- Two of these pins, one on each side, hang a spring balancer in a robot's frame and let it rock through about 35°.
- Distances run outward from the balancer's middle plane.
- Balancer: a socket 50 mm across, mouth at 174 mm, floor at 164 mm, with an M16 thread in the floor.
- Frame: a plain bush, PTFE-lined and with two lip seals, 50 mm bore, from 178 to 208 mm. Outside it is a round recess, 69 mm across and 10 mm deep.
- The balancer is already in place when the pins go in, so they must enter from outside.
- The balancer pulls with up to 38 kN, shared by both pins.
- Hosed-down hall; no regular greasing.
- 3,000 a year.

Since the pin enters from outside, it is a plain shaft with a head, drawn into the balancer's socket by one central M16 screw. It turns with the balancer and runs in the frame's bush.

Each pin carries 19 kN. On the bush that is 19,000 / (50 × 30) = 13 MPa. The pin is 0.05 mm loose in its shallow socket, so the screw holds it square by clamping its end to the floor. Bending is greatest there, 29 mm from the bush's middle: 19,000 × 29 / 12,100 = 46 MPa. To keep that joint closed, the screw must clamp with 551,000 / 7.0 = 79 kN, where 7.0 mm is the end face's section modulus over its area. An M16 of class 12.9 gives about 120 kN; class 8.8, with about 70 kN, is too weak. The pin's own stress is low, but it holds a loaded spring pack, so I use quenched and tempered 42CrMo4.

The running part is 49.95 mm across. The 67 mm head starts at 208.2 mm, leaving 0.2 mm of end play on the frame, so tightening the screw never clamps the joint. A 28 mm counterbore, 18 mm deep, sinks the screw's head and can be capped against water.

Everything is round and on one axis: a turned part from bar.

The model, in CadQuery:

```python
"""Trunnion shaft."""

import cadquery as cq

CLEAR = {3: 3.4, 4: 4.5, 5: 5.5, 6: 6.6, 8: 9, 10: 11, 12: 13.5, 16: 17.5, 24: 30}
LEAD_IN = 0.5  # on turned edges

CRADLE_HALF = 208
CAN_BOSS = 174

start, shoulder, end = CAN_BOSS - 10, CRADLE_HALF + 0.2, 218

shaft = (
    cq.Workplane("XY", origin=(0, 0, start))
    .circle(49.95 / 2)
    .extrude(shoulder - start)
    .faces(">Z")
    .workplane()
    .circle(67 / 2)
    .extrude(end - shoulder)
    .faces(">Z")
    .workplane()
    .cboreHole(CLEAR[16], 28, end - 200)
)

# both rims of the head and both ends of the bolt hole
shaft = shaft.edges(cq.selectors.RadiusNthSelector(-1)).chamfer(LEAD_IN)
shaft = shaft.edges(cq.selectors.RadiusNthSelector(0)).chamfer(LEAD_IN)

# the free end of the journal and the mouth of the counterbore
shaft = shaft.faces("<Z").edges(cq.selectors.RadiusNthSelector(-1)).chamfer(LEAD_IN)
shaft = shaft.faces(">Z").edges(cq.selectors.RadiusNthSelector(0)).chamfer(LEAD_IN)

result = shaft
```
